- A camera turntable runs on a thin ball bearing, 55 bore, 72 outside, 9 wide. This part sets the distance between the 1.5 mm plates that clamp the bearing's rings, and centres the rings.
- Four M2 through screws stand outside the bearing on a 75.6 circle, and four inside it on a 51.4 circle, all about the bearing's axis. One part must serve all eight places.
- The plates must grip the rings firmly, yet overtightening must not dish them.
- Load: a 300 g camera, with about 0.7 N m of tilt in a bump.
- Number: 12,000 a year, used indoors.

The screws stand 37.8 from the axis outside a ring of radius 36, and 25.7 inside a bore of radius 27.5. Both leave 1.8. A round spacer 3.5 across fills this to within 0.05, so four of them centre either ring however they turn on their screws. A hexagon would centre differently with each angle.

The length is 8.8 against the bearing's 9. The plates therefore meet the ring first and nip it, and then stop on the spacers after 0.2 in all. At 9 or more, the rings could stay loose.

The bore is 2.1 for the M2 screw, which leaves a wall of 0.7. Brass C360 bar turns cleanly at that wall and needs no coating. The outer edges have a 0.2 chamfer.

The model, in CadQuery:

```python
"""Race standoff."""

import cadquery as cq

SLEEVE_EDGE = 0.2
RACE_B = 9
RACE_SPACER_D, RACE_SPACER_BORE, RACE_NIP = 3.5, 2.1, 0.2  # round spacers centre the bearing's rings, and are shorter than they, so that the plates nip them
RACE_SPACER_L = RACE_B - RACE_NIP


def tube(d, bore, length, edge=0.0):
    part = cq.Workplane("XY").circle(d / 2).extrude(length)
    if edge:
        part = part.edges("%CIRCLE").chamfer(edge)
    return part.faces(">Z").workplane().hole(bore)


def make_race_standoff():
    return tube(RACE_SPACER_D, RACE_SPACER_BORE, RACE_SPACER_L, SLEEVE_EDGE)


result = make_race_standoff()
```
